Signals cross from a robot to its tool through seventeen spring contacts. This block holds and insulates them. Heights run from the plate's tool face.

- Contacts: press-in barrels for 4 mm holes, 4.6 mm heads, 4 mm solder tails that end 16 mm below the seat. Free tips stand 5 mm above the seat and must lie at height 0; the tool presses them in by 2 mm.
- Leads are soldered to the tails after pressing in.
- Six more contacts may be wanted later.
- Rating: 60 V, 1 A.
- Box below: 54 x 48 mm, top at −15, opening 30 x 37 mm, 1 mm off centre toward the plate. M3 threads at ±18.5 and ±12.5 mm.
- A foam gasket, 50.6 x 44.6 x 1.5 mm, is to be squeezed by a third.
- The tool's pad block will be drawn to suit. Tips need guarding against knocks.
- 300 a year.

The plastic must insulate, grip pressed barrels and stand brief soldering at their tails, which glass-filled PA6 does. At 300 a year a mould would not pay, so it is milled from plate with stock drills.

Tips 5 mm above their seat put the deck at −5, 10 mm above the box. A rim 2.5 mm wide rises to +1, just over the tips, and guards them.

There are 23 places in five columns over the box's opening, the outer columns staggered. Centres are at least 5.9 mm apart, which leaves about 1.3 mm between heads. Seventeen holes go through. The six spare ones are blind, 7 mm deep, so the block stays closed until they are drilled out.

A recess 1 mm deep in the underside takes the gasket, and its 1.5 mm rim stops the squeeze at a third. M3 heads sink 3 mm into the deck.

The model, in OpenSCAD:

```openscad
// Pin block.

$fn = 96;

CLEAR_3 = 3.4;
SIGNAL_W = 54;
SIGNAL_L = 48;
SIGNAL_R = 4;
RIM_Z = 1;
RIM_W = 2.5;
RIM_BEVEL = 0.5;
DECK_Z = -5;
BLOCK_Z = -15;
BLOCK_SCREWS = [for (x = [-18.5, 18.5], y = [-12.5, 12.5]) [x, y]];
BLOCK_SINK = 6;
BLOCK_SEAT = 3;
CONTACT_D = 4;
CONTACT_PITCH = 6.5;
CONTACT_Y = -2.5;
PLACES = [for (column = [[-11, 4], [-6, 5], [0, 5], [6, 5], [11, 4]])
          for (k = [0 : column[1] - 1])
          [column[0], CONTACT_Y + CONTACT_PITCH * (k - (column[1] - 1) / 2)]];
// six places are spare
CONTACTS = [for (i = [0 : len(PLACES) - 1]) if (i == 4 || i >= 7) PLACES[i]];
SPARES = [for (i = [0 : len(PLACES) - 1]) if (i != 4 && i < 7) PLACES[i]];
SPARE_H = 7;
GASKET_SEAT = 1;
GASKET_RIM = 1.5;
eps = 0.01;

// Rounded block from z up; its sides move out by flare over the height h
module rounded_block(w, l, r, z, h, flare = 0) {
    hull()
        for (x = [-1, 1], y = [-1, 1])
            translate([x * (w / 2 - r), y * (l / 2 - r), z])
                cylinder(h = h, r1 = r, r2 = r + flare);
}

// Holes from z down
module drilled(z, points, d, depth) {
    for (p = points)
        translate([p[0], p[1], z - depth])
            cylinder(h = depth + eps, d = d);
}

module body() {
    hull() {
        rounded_block(SIGNAL_W, SIGNAL_L, SIGNAL_R,
                      BLOCK_Z, RIM_Z - RIM_BEVEL - BLOCK_Z);
        rounded_block(SIGNAL_W, SIGNAL_L, SIGNAL_R,
                      RIM_Z - RIM_BEVEL, RIM_BEVEL, -RIM_BEVEL);
    }
}

module pocket() {
    w = SIGNAL_W - 2 * RIM_W;
    l = SIGNAL_L - 2 * RIM_W;
    rounded_block(w, l, RIM_W, DECK_Z, RIM_Z - DECK_Z + eps);
    rounded_block(w, l, RIM_W, RIM_Z - RIM_BEVEL, RIM_BEVEL + eps, RIM_BEVEL + eps);
}

module gasket_seat() {
    rounded_block(SIGNAL_W - 2 * GASKET_RIM, SIGNAL_L - 2 * GASKET_RIM,
                  SIGNAL_R - GASKET_RIM, BLOCK_Z - eps, GASKET_SEAT + eps);
}

difference() {
    body();
    pocket();
    gasket_seat();
    drilled(DECK_Z, CONTACTS, CONTACT_D, DECK_Z - BLOCK_Z + eps);
    drilled(DECK_Z, SPARES, CONTACT_D, SPARE_H);
    drilled(DECK_Z, BLOCK_SCREWS, CLEAR_3, DECK_Z - BLOCK_Z + eps);
    drilled(DECK_Z, BLOCK_SCREWS, BLOCK_SINK, BLOCK_SEAT);
}
```
